A rover's bogie is an inverted V of two legs that swings on a pivot; this part joins the legs to it. Take the pivot axis at the inner face as datum. A metal hub, 38 mm across and 40 mm long with a 32 mm neck over its first 4 mm, sits on the axis and is bolted from outside. The legs are 30 mm slotted profile for M6 hammer nuts, their centre lines 20 mm outward, crossing 10 mm below the axis and falling at 45° to each side; their upper ends lie 30 mm from the crossing. A 10 mm stop pin, 40 mm long, stands 29 mm below the axis and 6 mm proud inward. Where a leg leaves the part, a skidding wheel bends it with 45 Nm sideways and 29 Nm in the plane of the V. Outdoors, four a year.

Two square sockets at 45° and a stepped bore would take many set-ups to mill, so for four a year I print the part in PETG on its inner face, with thick walls and half fill.

It is 40 mm thick, the hub's length and 5 mm more than the leg on each side. Each socket holds 44 mm of leg, and the slot and rounded edges leave 18 mm of the leg's width to bear, so the larger moment, 45 Nm, presses the socket's ends with 6 × 45,000 / (18 × 44²) = 7.7 MPa, where PETG yields at about 45 MPa. The play of 0.4 mm lies on the sides away from the screws, which pull the leg against solid faces. Each leg has two M6 screws at right angles, through seats for steel sleeves that keep the preload off the plastic.

The hub's bore is 0.2 mm oversize for adhesive, and its step stops the hub from passing inward. At least 18 mm of plastic remains between hub and legs. The stop pin's hole is 34 mm deep, which leaves its 6 mm proud. A 14 mm radius eases the notch between the legs.

CAD program (FreeCAD, mm):

```python
"""Bogie housing. Lies on its inner face; y is up."""

from math import sin, sqrt, tan
import FreeCAD as App
import Part
from FreeCAD import Vector

BAR = 30
HALF = BAR / 2
WALL = 5  # under the head of a slot nut screw
SLEEVE_PLAY = 0.4  # of a printed socket on the profile
LIMITERS, LIMITER_FLANGE = {(5, 8): (5.3, 7, 11, 1.5), (6, 5): (6.4, 13, 17, 4.7), (6, 10): (6.4, 8, 14, 2.2), (6, 18): (6.4, 13, 17, 15), (8, 10): (8.4, 10.5, 17, 3.5)}, 1
LEAD_IN = 0.5
CLAMP_TOP = 26
LEG_CROSS = 10
BOGIE_HALF = 160
HOUSING_T = 40
LEG_L = 170
FLANGE_T = 6
LEG_END = BOGIE_HALF * sqrt(2) - CLAMP_TOP
SOCKET_END, LEG_SCREW = 74, 60
STOP_R = 29
STOP_D = 10
STOP_L = 40
BOGIE_HUB_D = 38
BOGIE_HUB_NECK = (32, 4)
UP, DOWN = Vector(0, 0, 1), Vector(0, 0, -1)


def hole(shape, point, way, d, depth):
    return shape.cut(Part.makeCylinder(d / 2, depth, point, way))


def lead_in(shape, point, way, d):
    return shape.cut(Part.makeCone(d / 2 + LEAD_IN, d / 2, LEAD_IN, point, way))


def bore(shape, point, way, d, depth):
    return lead_in(hole(shape, point, way, d, depth), point, way, d)


def square(centre, upward, size):
    """A square across a leg."""
    a, b = upward * (size / 2), UP * (size / 2)
    return Part.makePolygon([centre - a - b, centre + a - b, centre + a + b, centre - a + b, centre - a - b])


def mouth(shape, centre, way, upward, size):
    """The lead-in of a square pocket that runs along way."""
    rim = square(centre, upward, size + 2 * LEAD_IN)
    inner = square(centre + way * (2 * LEAD_IN), upward, size - 2 * LEAD_IN)
    return shape.cut(Part.makeLoft([rim, inner], True, True))


def limiter_seat(shape, point, way, size, length, depth):
    """Hole for a flanged limiter that ends in the socket, so deep."""
    _, outside, flange, _ = LIMITERS[size, length]
    shape = hole(shape, point, way, outside + 0.1, depth + 1)  # 1 into the open socket
    return hole(shape, point, way, flange + 0.5, depth - length + LIMITER_FLANGE)


def outline(corners):
    """A polygon; the third number on a corner is its radius."""
    points = [Vector(x, y, 0) for x, y, _ in corners]
    arcs = []
    for i, (_, _, radius) in enumerate(corners):
        point = points[i]
        back = (points[i - 1] - point).normalize()
        ahead = (points[(i + 1) % len(points)] - point).normalize()
        angle = back.getAngle(ahead) / 2
        reach = radius / tan(angle)
        middle = point + (back + ahead).normalize() * (radius / sin(angle) - radius)
        arcs.append((point + back * reach, middle, point + ahead * reach))
    edges = []
    for i, (start, middle, end) in enumerate(arcs):
        edges.append(Part.Arc(start, middle, end).toShape())
        edges.append(Part.LineSegment(end, arcs[(i + 1) % len(arcs)][0]).toShape())
    return Part.Face(Part.Wire(edges))


def corner(along, across):
    return (along + across) / sqrt(2), (across - along) / sqrt(2) - LEG_CROSS


wide, socket = HALF + WALL, LEG_END - LEG_L
half = [(*corner(SOCKET_END, -wide), 2), (*corner(SOCKET_END, wide), 2), (*corner(20, wide), 20), (23, 25, 4)]
corners = [(*corner(wide, -wide), 14)] + half + [(-x, y, radius) for x, y, radius in reversed(half)]
housing = outline(corners).extrude(UP * HOUSING_T)
housing = hole(housing, Vector(0, 0, 0), UP, BOGIE_HUB_NECK[0] + 0.2, HOUSING_T)
housing = bore(housing, Vector(0, 0, HOUSING_T), DOWN, BOGIE_HUB_D + 0.2, HOUSING_T - BOGIE_HUB_NECK[1])
housing = bore(housing, Vector(0, -STOP_R, 0), UP, STOP_D + 0.1, STOP_L - FLANGE_T)
for side in (-1, 1):
    way = Vector(side, -1, 0).normalize()  # down the leg
    upward = Vector(side, 1, 0).normalize()
    cross = Vector(0, -LEG_CROSS, HOUSING_T / 2)
    screw_at = cross + way * LEG_SCREW
    floor = cross + way * socket - (upward + UP) * (SLEEVE_PLAY / 2)
    pocket = Part.Face(square(floor, upward, BAR + SLEEVE_PLAY)).extrude(way * SOCKET_END)
    housing = housing.cut(pocket)
    housing = mouth(housing, floor + way * (SOCKET_END - socket), way * -1, upward, BAR + SLEEVE_PLAY)
    for normal in (UP, upward):
        housing = limiter_seat(housing, screw_at + normal * wide, normal * -1, 6, WALL, WALL)

result = housing
Part.show(result)
```
